This part joins a humanoid's two hip drives to the deck under its waist. Datum midway between the hip roll axes; x left, y back, z up.

- Hip drives at x = ±102: mounting face at y = 69, 104 mm body behind it, 80 mm pilot reaching 8 mm forward, eight M5 threads on a 93 mm circle. Brackets turn ahead of y = 60.
- Deck at z = 106: four M5 screws at x = ±12 and ±36, two 5 mm dowels at x = ±24, all at y = 71.
- Deck gussets at x = ±47 bear at y = 61, with M5 threads at z = 68 and 96.
- Rear cover: M3 at x = ±36, z = 87, seated at y = 81.
- Sensor and junction box: M3 at x = ±17 and ±32, z = -7.

Leads cross from front to back in the middle. Each hip brings up to 300 N m about its roll axis and 300 N m about its pitch axis. Indoors; 30 a year.

Two thicknesses are needed. The deck's screws and dowels go into the top edge, and the rear cover seats at y = 81, so the middle is 20 mm thick, from y = 61 to 81. At the hips the drives seat at y = 69 with 8 mm pilots, so there I pocket the back and leave 8 mm.

It is milled from 7075-T6 plate, because the hip torques go through thin rings round the 80 mm bores. At 300 N m each of the eight M5 screws holds 300 / (8 × 0.0465) = 806 N by friction. Their heads are sunk 5 mm into the front, clear of the turning brackets.

A window of 52 × 70 mm with 12 mm corners lets the leads through. The deck's M5 threads are 15 mm deep and sit in the middle of the 20 mm edge. Between the legs the lower edge rises to z = -23. The plate is anodised, with its fits masked.

The model, in build123d:

```python
"""Pelvis plate. Origin between the hips, at the height of their roll axes."""

import math
from collections import namedtuple
from dataclasses import dataclass, replace
from build123d import *

LEFT, BACK, UP = Vector(1, 0, 0), Vector(0, 1, 0), Vector(0, 0, 1)
HIP_ROLL_Z = 893
HIP_X = 102
WAIST_YAW_Z = 1007
HIP_ROLL_Y = 60
CLEARANCE = {2: 2.4, 3: 3.4, 4: 4.5, 5: 5.5, 6: 6.6, 8: 9}
COUNTERBORE = {3: 6.2, 4: 7.6, 5: 9.2, 6: 11}
LEAD_IN = 0.3
GRIP = 0.02
THROUGH = 600
Clutch = namedtuple("Clutch", "seat groove clip star_d star bore outside free springs fitted newtons")
SMALL_CLUTCH, MEDIUM_CLUTCH = Clutch(17, 16.2, 1, 37, 1, 17.3, 27.7, 1, 2, 1, 80), Clutch(20, 19, 1.2, 40, 1.5, 20.4, 31.7, 1.1, 3, 1.4, 81)


@dataclass(frozen=True)
class Drive:
    """A joint drive. z = 0 is its output face and the body lies below."""
    d: int
    circle: int  # bolt circle of the housing
    screw: int
    count: int
    out_screw: int
    out_circle: int
    dowel: int  # two on the output's bolt circle
    rear_screw: int
    flange: int
    flange_height: int  # 0: the output bearing's inner ring is the flange
    spigot: int  # on the output bearing; it locates the link that carries the drive
    track: int  # where the output bearing's rollers run
    pilot: int  # on the output flange and on the cover
    plate: int  # thickness of the link that carries the drive
    roller_width: int
    reducer_width: int
    stator: int
    head: float  # the winding stands out of the stack by this much at each end
    stack: int
    rotor: int
    hub: int
    shaft: int
    tube: int
    race_z: int  # front of the motor's front bearing, from the housing's face
    housing_length: int
    leads: float
    plug: tuple  # width, height, and the length of its socket
    edge: float  # chamfer of the cover
    clutch: Clutch = None
    rear_count: int = 4
    variant: str = ""
    own: tuple = ()  # the pieces in which the variant differs from the plain drive of its size

    race = property(lambda self: self.shaft + 9)  # 6802 and 6803
    bearing = property(lambda self: {15: "6802", 17: "6803"}[self.shaft])
    roller_z = property(lambda self: -self.plate - 1)
    reducer_z = property(lambda self: self.roller_z - self.roller_width)
    housing_z = property(lambda self: self.reducer_z - self.reducer_width)
    shield_z = property(lambda self: self.housing_z - self.housing_length)
    length = property(lambda self: SHIELD_FLANGE + COVER_LENGTH - self.shield_z)
    inner_width = property(lambda self: -self.reducer_z - self.flange_height)
    out_thread = property(lambda self: min(self.inner_width, 14))
    dowels = property(lambda self: mirrored([(self.out_circle / 2, 0)]))
    dowel_length = property(lambda self: 12 if self.d == SMALL.d else DOWEL_LENGTH)
    stator_depth = property(lambda self: HOUSING_WALL + HEAD_GAP + self.head)
    motor_end = property(lambda self: self.housing_length - self.stator_depth - self.stack - self.head)  # from the end shield's face
    rotor_z = property(lambda self: -self.stator_depth - (self is LARGE))
    rear_screws = property(lambda self: ring(self.circle, self.rear_count))
    rear_sunk = property(lambda self: self.rear_screw * (2 if self is YAW else 1))
    port = property(lambda self: self.stator / 2 - 2)
    port_z = property(lambda self: -SHIELD_LENGTH - BOARD - self.plug[1] / 2)
    board = property(lambda self: self.stator - 2)
    board_screws = property(lambda self: [(0, way * (self.stator / 2 - 4.5)) for way in (1, -1)])
    leads_at = property(lambda self: polar((self.stator - self.leads) / 2 - HEAD_INSET, LEAD_ANGLE))

    def piece(self, name):
        return f"{name} {self.d}" + f" {self.variant}" * (name in self.own)


SMALL = Drive(d=68, circle=60, screw=3, count=6, out_screw=4, out_circle=30, dowel=4, rear_screw=3, flange=40, flange_height=0, spigot=52, track=42, pilot=18, plate=6,
              roller_width=3, reducer_width=15, stator=50, head=4.5, stack=13, rotor=30, hub=22, shaft=15, tube=10, race_z=4, housing_length=29, leads=3.5,
              plug=(15, 7, 7), edge=0.5, clutch=SMALL_CLUTCH)
MEDIUM = Drive(d=84, circle=74, screw=4, count=6, out_screw=5, out_circle=40, dowel=5, rear_screw=4, flange=52, flange_height=5, spigot=64, track=58, pilot=24, plate=7,
               roller_width=8, reducer_width=15, stator=64, head=4.5, stack=13, rotor=40, hub=28, shaft=17, tube=12, race_z=4, housing_length=25, leads=3.5,
               plug=SMALL.plug, edge=2, clutch=MEDIUM_CLUTCH)
LARGE = Drive(d=104, circle=93, screw=5, count=8, out_screw=5, out_circle=54, dowel=6, rear_screw=4, flange=66, flange_height=0, spigot=80, track=68, pilot=30, plate=8,
              roller_width=5, reducer_width=24, stator=82, head=5.5, stack=25, rotor=58, hub=24, shaft=17, tube=6, race_z=-1, housing_length=35, leads=6,
              plug=(21, 8.5, 10), edge=2.5)
YAW = replace(MEDIUM, flange_height=0, spigot=85, track=74, plate=4, roller_width=12, edge=4, rear_count=6, variant="yaw",
              own=("Housing", "End shield", "Drive cover", "Cable tube", "Roller ring outer", "Roller ring inner", "Strain wave ring", "Strain wave output", "Strain wave input"))
HOUSING_WALL = 1
HEAD_GAP = 0.5
HEAD_INSET = 2
SHIELD_FLANGE = 2
SHIELD_LENGTH = 8
COVER_LENGTH = 15
BOARD = 1.6
LEAD_ANGLE = 135
DOWEL_LENGTH = 16
PELVIS_BACK = 81
DECK_SCREWS = (-36, -12, 12, 36)
DECK_DOWEL = 24
GUSSET_X = 47
GUSSET_BACK_SCREWS = (-10, -38)
JUNCTION_SCREW = 32
PELVIS_BOSS, IMU_Z, SMALL_BOX_SCREW = (36, 980), 886, 17


def front_plane(y):
    """Sketch in (x, z); extrudes forward, toward -y."""
    return Plane.XZ.offset(-y)


def polar(radius, angle, centre=(0, 0)):
    return (centre[0] + radius * math.cos(math.radians(angle)), centre[1] + radius * math.sin(math.radians(angle)))


def ring(diameter, count):
    """A bolt circle that is symmetric about both of its axes."""
    return [polar(diameter / 2, (k + 0.5) * 360 / count) for k in range(count)]


def mirrored(points):
    """The whole outline from its right half."""
    return [*points, *((-p[0], *p[1:]) for p in reversed(points) if p[0])]


def outline(plane, *points):
    """A polygon; a third number rounds that corner."""
    with BuildSketch(plane) as sketch:
        area = sum(a[0] * b[1] - a[1] * b[0] for a, b in zip(points, points[1:] + points[:1]))
        Polygon(*[p[:2] for p in points][:: 1 if area > 0 else -1], align=None)
        for x, y, radius in (p for p in points if len(p) == 3):
            fillet(sketch.vertices().sort_by_distance((x, y, 0))[0], radius)
    return sketch.sketch


def window(plane, u0, u1, v0, v1, radius=0):
    return outline(plane, *[(u, v, radius) if radius else (u, v) for u, v in ((u0, v0), (u1, v0), (u1, v1), (u0, v1))])


def discs(plane, diameter, points=((0, 0),)):
    with BuildSketch(plane) as sketch:
        with Locations(*points):
            Circle(diameter / 2)
    return sketch.sketch


def lobes(plane, *circles):
    """The outline that a belt takes counter-clockwise round circles (u, v, radius); a negative radius is a hollow, 0 a corner."""
    runs = []
    for a, b in zip(circles, circles[1:] + circles[:1]):
        normal = math.degrees(math.atan2(b[1] - a[1], b[0] - a[0]) - math.acos((a[2] - b[2]) / math.dist(a[:2], b[:2])))
        runs.append((polar(a[2], normal, a), polar(b[2], normal, b), normal))
    with BuildSketch(plane) as sketch:
        with BuildLine():
            for before, after, circle in zip(runs[-1:] + runs, runs, circles):
                if circle[2]:
                    turn = (after[2] - before[2]) % math.copysign(360, circle[2])
                    ThreePointArc(before[1], polar(circle[2], before[2] + turn / 2, circle), after[0])
                Line(*after[:2])
        make_face()
    face = sketch.sketch.face()
    return face if face.normal_at().dot(plane.z_dir) > 0 else -face


def cut(sketch, depth=None):
    """Takes a sketch out of the part being built: to a depth along its normal, or right through."""
    extrude(sketch, amount=depth or THROUGH, both=depth is None, mode=Mode.SUBTRACT)


def holes(plane, points, diameter, depth):
    """Holes into the face that the plane lies on. Tapped holes have their major diameter."""
    with Locations(*[plane.location * Pos(*p) for p in points]):
        Cylinder(diameter / 2, depth, align=(Align.CENTER, Align.CENTER, Align.MAX), mode=Mode.SUBTRACT)


def screw_holes(plane, points, size, depth, sunk=0):
    holes(plane, points, CLEARANCE[size], depth)
    if sunk:
        holes(plane, points, COUNTERBORE[size], sunk)


def seat(plane, diameter, depth, centre=(0, 0)):
    """An H7 bore with its lead-in, into the face that the plane lies on."""
    place, r = plane.location * Pos(*centre), diameter / 2
    half = outline(Plane(place * Plane.XZ.location), (0, 0), (r + LEAD_IN, 0), (r, -LEAD_IN), (r, -depth), (0, -depth))
    revolve(half, Axis(place.position, plane.z_dir), mode=Mode.SUBTRACT)


def facing(origin, normal, x_dir=None):
    return Plane(origin, x_dir=x_dir or (BACK if abs(normal[0]) > 0.9 else LEFT), z_dir=normal)


def beyond(plane, thickness):
    return Plane(plane.origin - plane.z_dir * thickness, plane.x_dir, -plane.z_dir)


def carry_by_front(plane, m):
    seat(plane, m.spigot, m.plate)
    screw_holes(beyond(plane, m.plate), ring(m.circle, m.count), m.screw, m.plate, m.screw)


def tap(normal, points, size, depth):
    """Tapped holes at places (x, y, z) on faces that look one way."""
    with Locations(*[facing(p, normal).location for p in points]):
        Cylinder(size / 2, depth, align=(Align.CENTER, Align.CENTER, Align.MAX), mode=Mode.SUBTRACT)


top, face, dowel = WAIST_YAW_Z + MEDIUM.roller_z - HIP_ROLL_Z, HIP_ROLL_Y - LARGE.roller_z, (5 - GRIP) / 2
with BuildPart() as part:
    extrude(lobes(front_plane(PELVIS_BACK), *mirrored([(44, -33, -10), (HIP_X, 0, 53), (66, 66, -10), (56, top, 0)])), PELVIS_BACK - HIP_ROLL_Y - 1)
    for s in (1, -1):
        cut(outline(front_plane(face), (s * 47, -70), (s * 170, -70), (s * 170, 70), (s * 90, 70), (s * 47, 27, 40)), -20)
        carry_by_front(facing((s * HIP_X, face, 0), (0, 1, 0)), LARGE)
    cut(window(front_plane(0), -26, 26, 10, 80, 12))  # cable window
    tap((0, 0, 1), [(x, PELVIS_BACK - 10, top) for x in DECK_SCREWS], 5, 15)
    for x, y in mirrored([(DECK_DOWEL, PELVIS_BACK - 10)]):
        revolve(outline(front_plane(y), (x, top), (x + dowel, top), (x + dowel, top - 12), (x, top - 13.5)), Axis((x, y, 0), UP), mode=Mode.SUBTRACT)
    screw_holes(facing((0, PELVIS_BACK, top), (0, 1, 0), -LEFT), mirrored([(GUSSET_X, z) for z in GUSSET_BACK_SCREWS]), 5, PELVIS_BACK, 5)
    tap((0, 1, 0), [(s * x, PELVIS_BACK, z - HIP_ROLL_Z) for s in (1, -1) for x, z in (PELVIS_BOSS,)], 3, 8)
    cut(discs(front_plane(0), 3, mirrored([(x, IMU_Z - HIP_ROLL_Z) for x in (SMALL_BOX_SCREW, JUNCTION_SCREW)])))

result = part.part
```
